A drone's right wing is a foam shell, open below. This part closes it and forms most of its lower surface.

Datum: the wing's root and its parting plane; span runs outward, chord aft, height up. Chord counts from a line 53 mm ahead of the leading edge at the root.

- Seat corners (span, chord): (0, 65), (400, 101), (439, 124), (515, 256), (0, 256). The ledge is 4 mm wide.
- The wing's lower surface lies about 7 mm below the plane at the root and 5 mm near the tip.
- Ribs 3.5 mm thick end at the plane, at spans 60, 122, 183, 257, 331 and 406.
- Spar (8 mm, chord 156) and strut (6 mm, chord 222) lie in open grooves and touch the plane from above.
- A spring clip lies in a pocket 20 mm wide at chord 110, as far as span 56, with its underside at height 7. Beyond span 22 it must be backed; nearer the root it may move down 1.5 mm.
- Twist: 1 N m. Light rain.
- 800 a year.

An open shell twists easily; a closed one doesn't. So the cover is bonded to the ledge, to every rib and along the tube beds, and its flat upper face shuts the grooves of spar and strut.

It is steam-moulded from the same bead foam as the wing, because a glued edge between like materials moves as one. Between the bonding faces shallow cells leave a skin of 3.2 mm. With about 3,500 mm² enclosed near the root, 1 N m gives a shear stress of 1,000 / (2 × 3,500 × 3.2) = 0.045 MPa, which is small even for foam.

A block rises into the clip's pocket. From span 22 outward it reaches height 7 and backs the clip's tail. Nearer the root it stops at 5.5, so a thumb can press the clip down 1.5 mm and no further. The edges have 2° of draft, which also centres the cover in its seat.

The model, in CadQuery:

```python
"""Right wing cover."""

import math
import cadquery as cq

FOAM_DRAFT, CELL_DRAFT, CELL_RADIUS = 2, 1, 3
LEAD_APEX, LEAD_SWEEP = 33, 35.7
TRAIL_APEX, TRAIL_SWEEP = 386, 28.75
ROOT_X, TIP_X, STUB_X = 90, 531, 40
AIRFOIL = [  # part of the chord; top and bottom at the root; top and bottom at the tip
    (0, 0, 0, 0, 0),
    (0.01, 3.6, 2.9, 2.5, 2),
    (0.03, 7.2, 4.4, 4.8, 3),
    (0.07, 11.6, 5.9, 7.6, 4),
    (0.15, 16.6, 7.2, 10.8, 4.8),
    (0.3, 19.6, 7.8, 12.8, 5.2),
    (0.45, 17.2, 7.4, 11.8, 5),
    (0.6, 11.8, 6.2, 9.2, 4.3),
    (0.76, 6.5, 4.5, 6.1, 3.4),
    (0.9, 3, 2.8, 3.1, 2.3),
    (1, 1.5, 1.5, 1.5, 1.5)]  # the trailing edge is 3 thick
TIP_CORNER = [(TIP_X, 0), (539, 1.5), (546, 4.5), (552, 10), (556, 17), (559, 27), (561, 40)]  # x, how far the leading edge falls back
JOINT_SWEEP = 30
JOINT_OFFSET = 259
WING_COVER_OUTLINE = [(0.3, 65), (400, 101), (439, 124), (515, 256), (0.3, 256)]
COVER_SKIN, WING_WEB, WING_LEDGE = 3.2, 3.5, 4  # the cover is bonded to a ledge all round, and to every rib and bed
WING_RIBS = (60, 122, 183, 257, 331, 406)  # spans
SPAR_D = 8
SPAR_CHORD = 156
SPAR_SPAN = (-62, 403)
STRUT_D = 6
STRUT_CHORD = 222
STRUT_SPAN = (-20, 180)
CLIP_CHORD = 110
CLIP_Z = 7
CLIP_WIDTH = 18
CLIP_SPAN = (-6.5, 56)
CLIP_ROOT = 22
CLIP_STOP = 1.5
BUTTON_SPAN = 6
BUTTON_SIZE = (8, 17)


def tan(degrees):
    return math.tan(math.radians(degrees))


def through(rows, stations, t):
    """The row at t, on curves that pass through the rows and never overshoot them."""
    k = min(max(sum(s <= t for s in stations) - 1, 0), len(rows) - 2)
    step = stations[k + 1] - stations[k]
    u, out = (t - stations[k]) / step, []
    for column in zip(*rows):
        rates = [(column[i + 1] - column[i]) / (stations[i + 1] - stations[i]) for i in (max(k - 1, 0), k, min(k + 1, len(rows) - 2))]
        p, q = (2 * a * b / (a + b) if a * b > 0 else 0 for a, b in zip(rates, rates[1:]))
        out.append((1 + 2 * u) * (1 - u) ** 2 * column[k] + u * (1 - u) ** 2 * step * p + u * u * (3 - 2 * u) * column[k + 1] + u * u * (u - 1) * step * q)
    return out


def lead(x):
    return LEAD_APEX + x * tan(LEAD_SWEEP)


def trail(x):
    return TRAIL_APEX + x * tan(TRAIL_SWEEP)


def foil_heights(x, part):
    """Top and bottom of the wing at that part of the chord."""
    _, root_top, root_bottom, tip_top, tip_bottom = through(AIRFOIL, [math.sqrt(row[0]) for row in AIRFOIL], math.sqrt(max(part, 0)))
    out = (x - ROOT_X) / (TIP_X - ROOT_X)
    return root_top + (tip_top - root_top) * out, -root_bottom - (tip_bottom - root_bottom) * out


def foil(x, back=0):
    """The wing's section at x, with its leading edge set back."""
    def point(u):
        return cq.Vector(x, -lead(x) - back - u * u * (trail(x) - lead(x) - back), foil_heights(x, u * u)[u < 0])

    points = [point(k / 16) for k in range(16, -17, -1)]
    curve = cq.Edge.makeSpline(points, parameters=[float(i) for i in range(len(points))])
    return cq.Wire.assembleEdges([curve, cq.Edge.makeLine(points[-1], points[0])])


def panel():
    """The whole right wing, from inside the pod to the tip, in the wing piece's frame."""
    straight = cq.Solid.makeLoft([foil(STUB_X), foil(TIP_X)], True)
    corner = cq.Solid.makeLoft([foil(x, back) for x, back in TIP_CORNER])
    return (
        cq.Workplane(obj=straight.fuse(corner))
        .rotate((0, 0, 0), (0, 0, 1), JOINT_SWEEP)
        .translate((-JOINT_OFFSET, 0, 0))
    )


def wing_rebate(corners):
    """The cover's seat in the wing's underside."""
    face = cq.Sketch().polygon([*corners, corners[0]]).vertices().fillet(3)
    return cq.Workplane("XY", origin=(0, 0, -8)).placeSketch(face).extrude(8, taper=FOAM_DRAFT)


def wing_cell_faces(corners):
    """The room inside the cover's ledge, less the ribs and the beds of spar, strut and clip."""
    beds = [(SPAR_SPAN[1], SPAR_CHORD, SPAR_D), (STRUT_SPAN[1], STRUT_CHORD, STRUT_D), (CLIP_SPAN[1], CLIP_CHORD, CLIP_WIDTH + 2)]
    room = cq.Workplane("XY").polyline(corners).close().offset2D(-WING_LEDGE, "intersection").val()
    plan = (
        cq.Sketch()
        .face(room)
        .push([(span, -SPAR_CHORD) for span in WING_RIBS])
        .rect(WING_WEB, 400, mode="s")
        .reset()
    )
    for end, chord, width in beds:
        plan = plan.push([(0, -chord)]).rect(2 * (end + WING_WEB), width + 2 * WING_WEB, mode="s").reset()
    return plan.vertices().fillet(CELL_RADIUS).reset()


def make_right_wing_cover():
    corners = [(x, -aft) for x, aft in WING_COVER_OUTLINE]
    wing = panel()
    cells = (
        cq.Workplane("XY")
        .placeSketch(wing_cell_faces(corners))
        .extrude(-20, taper=CELL_DRAFT)
        .intersect(wing.translate((0, 0, COVER_SKIN)))
    )
    cover = wing_rebate(corners).intersect(wing).cut(cells)

    spread = (CLIP_Z + 1) * tan(FOAM_DRAFT)  # the plugs have their nominal size at CLIP_Z, and start at -1
    for start, top in ((CLIP_ROOT, CLIP_Z), (BUTTON_SPAN - BUTTON_SIZE[0] / 2, CLIP_Z - CLIP_STOP)):  # a plug fills the clip's pocket: it backs the tail, and stops the button
        foot = (
            cq.Sketch()
            .rect(CLIP_SPAN[1] - start + 2 * spread, CLIP_WIDTH + 2 + 2 * spread)
            .vertices()
            .fillet(2 + spread)
        )
        plug = (
            cq.Workplane("XY", origin=((start + CLIP_SPAN[1]) / 2, -CLIP_CHORD, -1))
            .placeSketch(foot)
            .extrude(top + 1, taper=FOAM_DRAFT)
        )
        cover = cover.union(plug)
    return cover


result = make_right_wing_cover()
```
